- Seats a threaded antenna socket on a drone's curved back, at the antenna's own angle, and keeps the socket from turning while its nut is tightened.
- Datum: x forward, y left, z up. The antenna's axis meets the hull at x -425, y -24, z 120 and leans 32 degrees to the right of vertical.
- The hull has a 12.2 mm hole on that axis and a 1 mm wall. Sections, as x/half width/top/bottom: -470/31/123/73, -390/45/127/61; exponent 2.4.
- Socket: hexagon head 8 mm across flats, inserted from inside; 1/4-36 thread, 6.35 mm. Outside come a 10 mm washer and a nut.
- The screwed-on antenna's skirt ends 2.5 mm above the hexagon's seat.
- Landing: 12 N down on the 8 g antenna, about 38 mm up.
- Rain and sun. One per aircraft, 500 a year.

The hull slopes about 27 degrees here and also falls toward the tail, while the antenna leans 32. A flat washer would rock, so the plinth makes up the difference. Its underside follows the hull and its top is square to the antenna. That odd underside, at 500 a year, suits printing in PA12 without tools.

The flange is 17 mm across and spreads the antenna's moment over the thin wall. A 12 mm spigot locates it in the hull's hole with 0.1 mm all round.

From inside, a hexagon pocket 8.2 mm across flats and 2.4 mm deep holds the socket's head, so the nut needs only one spanner. The hole for the thread is 6.55 mm.

Between pocket and top face 2.2 mm of nylon is clamped. The antenna's skirt comes down to 2.5 mm, so it clears the plinth by 0.3 mm and the antenna bottoms on its socket.

The part in CadQuery (millimetres):

```python
"""Antenna plinth right."""

import math
import cadquery as cq

LEFT, RIGHT = 1, -1
BOND = 0.1  # play all round the socket's thread and head
BODY = [(-700, 10, 120, 97), (-630, 15, 120, 91), (-550, 22, 120, 83), (-470, 31, 123, 73), (-390, 45, 127, 61), (-295, 66, 133, 49), (-195, 84, 136, 40), (-100, 89, 138, 34),
        (0, 81, 136, 32), (80, 66, 133, 33), (147, 51, 128, 39), (205, 37, 120, 52), (235, 28, 115, 62), (264, 17, 107, 73)]  # x, half width, top, bottom
NOSE_X = 256
FULLNESS, LEAN = 2.4, 0.04  # of the section; draft from the centre seam
ANTENNA_AT = (-425, 24)
ANTENNA_TILT = 32
SMA_D = 6.35
PLINTH_D = 17
PLINTH_SPIGOT = 12
PLINTH_SPAN = (-3, 1.6)
SMA_FLATS = 8
SMA_SEAT = -0.6


def through(rows, x):
    """A table's row at x, on curves that pass through its rows and never overshoot them."""
    k = min(max(sum(r[0] <= x for r in rows) - 1, 0), len(rows) - 2)
    rate = lambda i: [(b - a) / (rows[i + 1][0] - rows[i][0]) for a, b in zip(rows[i][1:], rows[i + 1][1:])]
    slope = lambda i: rate(0) if i == 0 else rate(i - 1) if i == len(rows) - 1 else [2 * p * q / (p + q) if p * q > 0 else 0 for p, q in zip(rate(i - 1), rate(i))]
    h = rows[k + 1][0] - rows[k][0]
    t = (x - rows[k][0]) / h
    return [(1 + 2 * t) * (1 - t) ** 2 * a + t * (1 - t) ** 2 * h * p + t * t * (3 - 2 * t) * b + t * t * (t - 1) * h * q for a, b, p, q in zip(rows[k][1:], rows[k + 1][1:], slope(k), slope(k + 1))]


def steps(a, b, count):
    return [a + (b - a) * k / count for k in range(count + 1)]


def curve(points):
    return cq.Edge.makeSpline(points, parameters=list(range(len(points))))


def oval(angle, fullness):
    c, s = math.cos(angle), math.sin(angle)
    r = (abs(c) ** fullness + abs(s) ** fullness) ** (-1 / fullness)
    return r * c, r * s


def skin_point(x, angle, inset=0.0):
    """The body's left side at x, from the top seam (angle 0) to the bottom one, inset under the skin."""
    def on(x, angle):
        width, top, bottom = through(BODY, x)
        high, wide = oval(angle, 2 + (FULLNESS - 2) * min(1, (NOSE_X + 10 - x) / 80))
        return cq.Vector(x, width * wide, (top + bottom) / 2 + ((top - bottom) / 2 - LEAN * width * wide) * high)
    normal = (on(x, angle + 0.01) - on(x, angle - 0.01)).cross(on(x + 2, angle) - on(x - 2, angle)).normalized()
    p = on(x, angle) + cq.Vector(0, normal.y, normal.z) * (inset / (1 - normal.x ** 2))
    return cq.Vector(x, 0, p.z) if abs(math.sin(angle)) < 1e-6 else p


def body_line(x, inset, side=LEFT, count=14):
    return [cq.Vector(x, side * p.y, p.z) for p in (skin_point(x, a, inset) for a in steps(0, math.pi, count))]


def skin_near(x, test, inset=0.0, low=0.0, high=math.pi * 0.7):
    """The point of the body's left side at x, between two angles, where test turns true."""
    for _ in range(24):
        middle = (low + high) / 2
        low, high = (low, middle) if test(skin_point(x, middle, inset)) else (middle, high)
    return skin_point(x, low, inset)


STATIONS = steps(BODY[0][0] + 8, BODY[-1][0], 36)


def body(inset=0.0):
    """The whole body, inset under its skin."""
    return cq.Solid.makeLoft([cq.Wire.assembleEdges([curve(body_line(x, inset, LEFT)), curve(body_line(x, inset, RIGHT)[::-1])]) for x in STATIONS])


def antenna_place():
    tilt = math.radians(ANTENNA_TILT)
    origin = skin_near(ANTENNA_AT[0], lambda p: p.y > ANTENNA_AT[1])
    return cq.Plane(origin, xDir=(1, 0, 0), normal=(0, math.sin(tilt), math.cos(tilt)))


def make_antenna_plinth_left():
    """Bonded on the skin, square to the antenna; its pocket keeps the socket from turning."""
    foot, top = PLINTH_SPAN
    base = cq.Workplane(antenna_place()).workplane(offset=foot)
    spigot = base.circle(PLINTH_SPIGOT / 2).extrude(top - foot)
    bore = base.circle(SMA_D / 2 + BOND).extrude(top - foot)
    pocket = base.polygon(6, (SMA_FLATS + 2 * BOND) / math.cos(math.pi / 6)).extrude(SMA_SEAT - foot)
    return (
        base.circle(PLINTH_D / 2)
        .extrude(top - foot)
        .cut(cq.Workplane(obj=body(-0.05)))
        .union(spigot)
        .cut(bore)
        .cut(pocket)
    )


part = make_antenna_plinth_left()

result = part.mirror("XZ")
```
